- Tread for the swivelling front wheel of a robotic lawn mower.
- Datum: wheel axis, middle of the wheel's width.
- Rim: nylon, 32 mm wide, radius 37 in the middle and 36.2 at the edges, without flanges.
- Running radius wanted: 44 to 46.
- Free space: radius 47.4 around the axis, up to a rib of the bumper when the wheel has swung forward, and 44 mm between the fork's legs.
- Carries up to 50 N at 36 m/min, with knocks from roots and paving edges. The wheel also pivots on the spot whenever the mower turns, and should not tear the turf.
- It must stay on the rim without tools or glue at assembly.
- Outdoors all season. 10,000 a year.

With no flanges on the rim, the tyre has to hold by its own tension. I mould its bore at 35.3 mm radius for a 37 mm rim, a stretch of about 5 %. The rim's crown doesn't centre it, because a stretched ring tends to slide toward the smaller radius. But the crown falls only 0.8 mm in 16, a slope of 0.05, and rubber on nylon has a friction of about 0.3 even when wet. So the tyre stays where it is put, and must be put on centrally.

Stretching also makes the tyre grow. It is moulded at 44 mm radius, and with its volume unchanged it runs at about 45.4 mm. That stays inside the wanted range and 2 mm within the free space.

The tread is an arc, 2 mm higher in the middle than at the sides, with 3 mm rounded edges. The wheel therefore pivots on a narrow patch and doesn't dig a sharp edge into the turf.

Natural rubber takes the stretch and the knocks. Held stretched outdoors, though, it cracks from ozone if left plain, so the compound must contain carbon black, an antiozonant and wax, as in vehicle tyres. The section is plain, 8.7 mm thick in the middle, and the mould parts at the crown.

CAD program (build123d, mm):

```python
"""Caster tyre."""

from build123d import *

CASTER_R = 44
CASTER_HALF = 16
CASTER_RIM_R = 37

inner = CASTER_RIM_R - 1.7  # stretched over the crowned rim
with BuildPart() as tyre:
    with BuildSketch(Plane.XZ) as section:
        with BuildLine():
            Polyline((CASTER_R - 2, CASTER_HALF), (inner, CASTER_HALF), (inner, -CASTER_HALF), (CASTER_R - 2, -CASTER_HALF))
            ThreePointArc((CASTER_R - 2, -CASTER_HALF), (CASTER_R, 0), (CASTER_R - 2, CASTER_HALF))
        make_face()
        fillet(section.vertices().group_by(Axis.X)[-1], 3)
    revolve(axis=Axis.Z)

result = tyre.part
```
